- Hollow core of a curtain robot's drive wheel, with the motor inside it.
- Datum: the hub's front face, on the axis; distances run rearward.
- Drive: a steel hexagon, 10 mm across flats, corners R1.5, from 0 to 1.5; up to 0.5 N m.
- Rear bearing: a fixed, greased nylon journal, 21.3 mm diameter, from 28.3 to 33.3.
- Motor carrier inside: up to 20 mm diameter, from 3.5 rearward; screw heads within 7.5 mm of the axis reach forward to 1.9.
- End faces that limit the wheel's float: at -0.3 and 33.3.
- Tyre: rubber, 34 mm outside, from 0.5 to 32.5. It must neither turn on the hub nor creep sideways.
- Load: 47 N on the tread, 32 rpm, both ways. Indoors, 60,000 a year.

The hub is a bearing as well as a wheel, so it is acetal, which runs well on greased nylon. It is injected round the steel hexagon, which centres the drive and saves a joint.

A cup shape leaves room for the motor. The web is only 1.5 mm thick, which clears the screw heads by 0.4 mm, and still by 0.1 mm at the rear end of the wheel's float. The bore is 21.6 mm at the open end, 0.3 mm over the journal, and narrows inward with the draft. The wall there is about 1.6 mm.

Eight rounded keys, 0.9 mm high, drive the tyre, so the torque does not depend on how tightly the rubber grips. A 29 mm bead near the front sits in a groove of the tyre and holds it both ways. The mould parts on that bead, so both sides of it can leave the tool.

At 33 mm long, the hub stands 0.5 mm out of the tyre at each end and takes the thrust, so no rubber rubs on the housing.

The model, in build123d:

```python
"""Wheel hub."""

from build123d import *

DRAFT = 0.6  # degrees
TYRE_W = 32
HUB_L = TYRE_W + 1  # it stands out at both ends and takes the thrust
HUB_FACE_D = 27.6
HUB_WEB = 1.5
BEAD_D, BEAD_Y, BEAD_T, BEAD_EDGE = 29, 2.2, 1.1, 0.4  # it lies in a groove of the tyre and holds it both ways
DRUM_D = 25.4  # at the bead
DRUM_BORE = 21.6  # at the open end
KEYS, KEY_W, KEY_H, KEY_R = 8, 1.6, 0.9, 0.6  # they drive the tyre
DOG_AF = 10
DOG_CORNER = 1.5
LOW = (Align.CENTER, Align.CENTER, Align.MIN)


def to_front(y):
    """The plane at y that looks to the front; its coordinates are x and z."""
    return Plane((0, y, 0), x_dir=(1, 0, 0), z_dir=(0, -1, 0))


def to_rear(y):
    """The plane at y that looks to the rear; its coordinates are -x and z."""
    return Plane((0, y, 0), x_dir=(-1, 0, 0), z_dir=(0, 1, 0))


def hub_drum(shrink=0.0):
    """The front flange, the bead and the keyed drum that the tyre sits on."""
    shoulder = BEAD_Y + BEAD_T
    with BuildPart() as drum:
        with BuildSketch(to_rear(0)):
            Circle(HUB_FACE_D / 2 - shrink)
        extrude(amount=BEAD_Y)
        with BuildSketch(to_rear(BEAD_Y)):
            Circle(BEAD_D / 2 - shrink)
        extrude(amount=BEAD_T)
        chamfer(drum.edges().sort_by(Axis.Y)[-1], BEAD_EDGE)
        with BuildSketch(to_rear(shoulder)):
            Circle(DRUM_D / 2 - shrink)
        extrude(amount=HUB_L - shoulder, taper=DRAFT)
        with BuildSketch(to_rear(shoulder)):
            with PolarLocations(DRUM_D / 2, KEYS):
                RectangleRounded(2 * KEY_H, KEY_W, KEY_R)
        extrude(amount=HUB_L - shoulder - 3, taper=DRAFT)
    return drum.part


def dog_hexagon():
    with BuildSketch(to_rear(0)) as hexagon:
        RegularPolygon(DOG_AF / 2, 6, major_radius=False)
        fillet(hexagon.vertices(), DOG_CORNER)
    return hexagon.sketch


with BuildPart() as hub:
    add(hub_drum())
    with BuildSketch(to_front(HUB_L)):
        Circle(DRUM_BORE / 2)
    extrude(amount=HUB_L - HUB_WEB, taper=DRAFT, mode=Mode.SUBTRACT)
    fillet(hub.edges(Select.LAST).filter_by(GeomType.CIRCLE).sort_by(Axis.Y)[0], HUB_WEB / 2)
    with Locations(to_front(HUB_L)):
        Cone(DRUM_BORE / 2 + 0.4, DRUM_BORE / 2 - 0.1, 0.5, align=LOW, mode=Mode.SUBTRACT)
    extrude(dog_hexagon(), HUB_WEB, mode=Mode.SUBTRACT)

result = hub.part
```
